Behind the brake of a hollow robot joint, two magnetic read heads, a small bearing and the drive board need one carrier, which must also lead away the board's heat. It stands in an 86 mm recess, 1.5 mm deep, with four M3 threads on a 79 mm circle; above that recess floor, the brake, 71 mm across, rises to 17 mm, and two encoder rings up to 56 mm across show their tracks at 24 mm, at radii of 16.5 and 25 mm on opposite sides. The heads, 15 × 16 × 3 mm with M2 threads 11 mm apart, read across a 0.5 mm gap and reach 12.5 mm outward from their track; a 20 × 27 × 4 bearing for the cable tube begins at 27.5 mm, and the 96 mm board lies at 33.5 mm, held by two M3 screws and two M3 standoffs on an 80 mm circle. Its heat comes through a gap pad, 12 × 36 mm and 4 mm thick, centred 33 mm from the axis and squeezed to 3.5 mm. Yearly need: 1200.

The bearing, the recess and both read heads must agree to a few hundredths, so a single hat-shaped piece goes over the brake. It is turned from 6061 bar, which leads heat well, then milled.

The wall is 7 mm thick with a 72 mm bore, half a millimetre clear of the brake all round. Two crossing slots, 18 mm wide, divide it into four legs. The slots are needed: the outer read head reaches to 37.5 mm radius, beyond the bore, and the leads must get out. The legs take the long M3 screws down to the recess and carry the board's heat the same way.

The deck is 2.5 mm thick, and its underside at 27.5 mm sets the heads' gap of 0.5 mm. A raised hub in its middle gives the bearing its full 4 mm seat. Four bosses, 3.5 mm high, stand over the legs, so their M3 threads run 7 mm into solid metal.

CAD program (FreeCAD, mm):

```python
"""Large read head holder. z runs from the joint's output face; the floor of the recess, from which the brief measures, is at z = 141.5."""

import math
import FreeCAD as App
import Part
from FreeCAD import Vector

FIT = 0.02
PRESS = 0.005
LEAD_IN = 0.4
PITCH = {3: 0.5}
CLEARANCE = {2: 2.4, 3: 3.4}
SINK_RUN_OUT = 2.6  # how far a countersink runs on above its head
DECK_T = 2.5
BOARD_LIFT = 3.5
BOSS_D = 6.5
HOLDER_WINDOW = 18
HEAD_L = 15
HEAD_T = 3
HEAD_SCREWS = 11
HEAD_GAP = 0.5


def circle(pcd, count, z, start=0):
    """Places on a pitch circle."""
    angles = [math.radians(start + 360 * k / count) for k in range(count)]
    return [Vector(pcd / 2 * math.cos(a), pcd / 2 * math.sin(a), z) for a in angles]


def revolved(corners):
    """A turned piece from its outline of (r, z) corners."""
    points = [Vector(r, 0, z) for r, z in corners]
    face = Part.Face(Part.makePolygon(points + points[:1]))
    return face.revolve(Vector(0, 0, 0), Vector(0, 0, 1), 360)


def tapped_hole(d, depth):
    """The room of a blind thread, with the tap drill's run-out under it."""
    r = d / 2
    core, floor = r - PITCH[d] / 2, depth + 3 * PITCH[d]
    return revolved([(r, 0.01), (r, -depth), (core, -depth), (core, -floor), (0, -floor), (0, 0.01)])


def passing_hole(d, depth, run_out=SINK_RUN_OUT):
    """The room of a countersunk screw: countersink and clearance bore."""
    r, sink, deep = CLEARANCE[d] / 2, 2.24 * d, depth + 0.01
    return revolved([(sink / 2 + run_out, run_out), (r, r - sink / 2), (r, -deep), (0, -deep), (0, run_out)])


brake_d, brake_t = 71, 17
tube_bearing = (20, 27, 4)
holder_d, deck_d, board_pcd = 86, 88, 80

brake_z = 141.5
encoder_z = brake_z + brake_t + 1
track_z = encoder_z + 6
holder_z = track_z + HEAD_GAP + HEAD_T
deck = holder_z + DECK_T
board_z = deck + BOARD_LIFT
tracks = (tube_bearing[0] / 2 + 6.5, tube_bearing[0] / 2 + 15)  # radii of the output's and the motor's magnetic tracks

holder_screws = circle((brake_d + 1 + holder_d) / 2, 4, deck, 61)
bosses = circle(board_pcd, 4, board_z, 45)
heads = [way * (r - 2.5 + HEAD_L / 2) for r, way in zip(tracks, (-1, 1))]
head_screws = [Vector(side * HEAD_SCREWS / 2, y, deck) for y in heads for side in (-1, 1)]

# A hat over the brake
bore, r, seat = brake_d / 2 + 0.5, holder_d / 2 - FIT, tube_bearing[1] / 2 - PRESS
floor, boss = holder_z + tube_bearing[2], board_z - 1
chamfer = 0.3
holder = revolved([
    (bore, brake_z),
    (r - chamfer, brake_z),
    (r, brake_z + chamfer),
    (r, holder_z),
    (deck_d / 2, holder_z),
    (deck_d / 2, deck),
    (seat + 2, deck),
    (seat + 2, boss),
    (seat - 0.9, boss),
    (seat - 0.9, floor),
    (seat, floor),
    (seat, holder_z + chamfer),
    (seat + chamfer, holder_z),
    (bore, holder_z),
])

# Windows between the four legs
length, height = deck_d + 1, holder_z - brake_z
window_x = Part.makeBox(length, HOLDER_WINDOW, height, Vector(-length / 2, -HOLDER_WINDOW / 2, brake_z))
window_y = Part.makeBox(HOLDER_WINDOW, length, height, Vector(-HOLDER_WINDOW / 2, -length / 2, brake_z))
holder = holder.cut(window_x.fuse(window_y).removeSplitter()).removeSplitter()

# Bosses for the drive board
holder = holder.multiFuse([Part.makeCylinder(BOSS_D / 2, BOARD_LIFT, at - Vector(0, 0, BOARD_LIFT)) for at in bosses])
holder = holder.removeSplitter()

# Screw holes
boss_hole = tapped_hole(3, 7)
holder_hole = passing_hole(3, deck - brake_z, LEAD_IN)
head_hole = passing_hole(2, DECK_T)
for body, places in ((boss_hole, bosses), (holder_hole, holder_screws), (head_hole, head_screws)):
    for at in places:
        holder = holder.cut(body.translated(at))

result = holder.removeSplitter()
Part.show(result)
```
